Eight upright tubes, 3 mm in outside diameter, carry the air duct of a light craft, and each needs an anchor in a foam rib 5 mm thick. The tube stands on the rib's centre plane. Around it the rib is solid for 28 mm along its length and more than 80 mm down from its top edge, and may be notched from above. Thin skin is glued flush over that edge, so nothing but the tube may stand above it. If someone lifts the craft by its duct, one tube may pull with 11 N. Eight are needed a year.

Foam alone would tear under a thin tube, so the socket must spread 11 N over a wide glue area. I print it in PA12 powder: its H-shaped section with thin walls needs no tooling and no supports.

A 6 mm core drops into a notch in the rib. Two cheeks, 16 mm long, 24 mm high and 0.8 mm thick, lie on the rib's faces, 5.2 mm apart to leave room for glue. They bond to about 470 mm2 of foam, so 11 N gives 0.02 MPa.

The bore is 3.2 mm for the 3 mm tube and 22 mm deep, which leaves a 2 mm floor as a stop for the tube. Round the bore the thinnest wall is 1.4 mm. A small countersink at the mouth leads the tube in. The top is flat, so the skin can be glued over it.

The model, in CadQuery:

```python
"""Strut socket. Drops into the rib's slot; its cheeks are glued to both faces of the rib, and its top to the skin."""

import cadquery as cq

SLOT_PLAY = 0.2
RIB_T = 5
TUBE_BORE = 3.2
SADDLE_L, SADDLE_H, SADDLE_CORE, SADDLE_CHEEK, SADDLE_FLOOR = 16, 24, 6, 0.8, 2  # the strut's socket, astride the rib

gap = RIB_T + SLOT_PLAY
cheek_y = (gap + SADDLE_CHEEK) / 2
socket = (
    cq.Workplane("XY")
    .rect(SADDLE_CORE, gap)
    .extrude(-SADDLE_H)
    .pushPoints([(0, -cheek_y), (0, cheek_y)])
    .rect(SADDLE_L, SADDLE_CHEEK)
    .extrude(-SADDLE_H)
    .faces(">Z")
    .workplane(origin=(0, 0, 0))
    .cskHole(TUBE_BORE, TUBE_BORE + 0.8, 90, depth=SADDLE_H - SADDLE_FLOOR)
)

result = socket
```
